At the very tail of a pusher drone, a fairing turns with a two-blade folding propeller. Distances are aft from the front face of its backplate.

- Centre on the backplate's rim, 43.8 mm across and 2.5 mm thick.
- Continue a round tail 48 mm across, which ends 3 mm ahead of the datum and doesn't turn.
- Fix to the motor's stud, which ends at 31 mm and has an M3 thread 9 mm deep.
- Clear a yoke 14 mm wide, centred at 12 mm, and its nut.
- The blades swing aft through 90° on pins 24 mm from the axis. They are up to 28 mm wide.
- Run at up to 11,000 rpm.
- End within 80 mm.
- Come off with one tool; 40 a year.

Speed sounds like the problem here, but the rim moves at only 0.0236 × 1152 = 27 m/s. In PA12 that makes about 1010 × 27² = 0.74 MPa in a plain ring. But the yoke's slots are open at the base and cut the first 27.5 mm of the shell in two, so each half bends outward from the slots' ends. A 2 mm wall some 20.5 mm from the axis pulls with 1010 × 0.002 × 0.0205 × 1152² = 55,000 Pa, or 0.055 N/mm². Taken as flat strips, the halves would carry 0.055 × 27.5² / 2 = 21 N mm per mm of width, which is 21 / (1.9² / 6) = 35 MPa in the 1.9 mm wall at the slots' ends. PA12 breaks at about 48 MPa, and the shell's curve stiffens it well beyond a flat strip. A light printed shell will do, and printing also forms the hollows inside and out. Run the first one up to full speed behind a screen.

The shell is 70.5 mm long and 47.2 mm across at its base. A 44.1 mm recess fits over the backplate's rim and centres it. A core 9 mm across runs down from the tip and rests on the stud's end. One M3 screw, sunk deep in the tip, clamps it there through 6 mm of nylon.

Two slots, 15.5 mm wide, leave 0.75 mm either side of the yoke. They run 14 mm past its middle, so the blade roots can swing.

Behind each slot a hollow of 14 mm radius makes room for the folded blade. The skin there is 1.2 mm thick.

The model, in FreeCAD:

```python
"""Spinner. z runs aft from its open end, which lies 1.5 mm ahead of the backplate's front face.

The stations below count from the aircraft's nose; that face is at 888.
"""

import FreeCAD as App
import Part
from FreeCAD import Vector

M3_HOLE = 3.4
HULL = [(72, 47, -33, 61, 2), (170, 63, -45, 79, 2.4), (280, 73, -55, 94, 2.5), (400, 77, -61, 98, 2.5),
        (520, 75, -59, 92, 2.5), (650, 63, -48, 75, 2.4), (770, 45, -32, 53, 2.2), (885, 24, -16, 32, 2)]
TAIL_Y = HULL[-1][0]
PROP_Y = 900
PROP_HUB = 12
YOKE_W = 14
STUD_END = 919
BACKPLATE_D = 43.8
BACKPLATE_T = 2.5
BACKPLATE_L = 6
BACKPLATE_Y = PROP_Y - PROP_HUB / 2 - BACKPLATE_L
SPINNER_Y, SPINNER_TIP, SPINNER_R = TAIL_Y + 1.5, 957, 23.6
FLUTE_X, FLUTE_Y, FLUTE_R, FLUTE_WALL = 12, 920, 14, 1.2  # a hollow behind each blade's root

UP = Vector(0, 0, 1)

length, seat, boss = SPINNER_TIP - SPINNER_Y, BACKPLATE_Y + BACKPLATE_T + 0.3 - SPINNER_Y, STUD_END - SPINNER_Y


def turned(line, poles):
    """Revolve the profile between a polyline and a Bezier curve, both given as (radius, z)."""
    curve = Part.BezierCurve()
    curve.setPoles([Vector(x, 0, z) for x, z in poles])
    polyline = Part.makePolygon([Vector(x, 0, z) for x, z in line])
    profile = Part.Face(Part.Wire(polyline.Edges + [curve.toShape()]))
    return profile.revolve(Vector(0, 0, 0), UP, 360)


def flutes(r):
    shapes = []
    for side in (1, -1):
        start = Vector(side * (FLUTE_X + FLUTE_R), 0, FLUTE_Y - SPINNER_Y)
        shapes += [Part.makeSphere(r, start, UP, -90, 0, 360), Part.makeCylinder(r, length, start, UP)]
    return shapes


room = turned(
    [(4.5, length - 3), (4.5, boss), (0, boss), (0, 0), (BACKPLATE_D / 2 + 0.15, 0), (BACKPLATE_D / 2 + 0.15, seat), (20.8, seat)],
    [(4.5, length - 3), (14, length - 8), (16.5, 35), (20.8, seat)],
)
room = room.cut(flutes(FLUTE_R + FLUTE_WALL))

spinner = turned(
    [(0, length), (0, 0), (SPINNER_R, 0)],
    [(SPINNER_R, 0), (18, 35), (16, length), (0, length)],
)
spinner = spinner.cut([room, *flutes(FLUTE_R)])

# screw hole through the boss, and the bore for its head
spinner = spinner.cut(Part.makeCylinder(3, length, Vector(0, 0, boss + 6)))
spinner = spinner.cut(Part.makeCylinder(M3_HOLE / 2, 8, Vector(0, 0, boss - 1)))

# slot for the yoke
slot_w, slot_h = YOKE_W + 1.5, PROP_Y + 14 - SPINNER_Y
slot = Part.makeBox(60, slot_w, 2 * slot_h, Vector(-30, -slot_w / 2, -slot_h))
slot = slot.makeFillet(5, [e for e in slot.Edges if e.BoundBox.XLength > 59])
spinner = spinner.cut(slot)

result = spinner.removeSplitter()
Part.show(result)
```
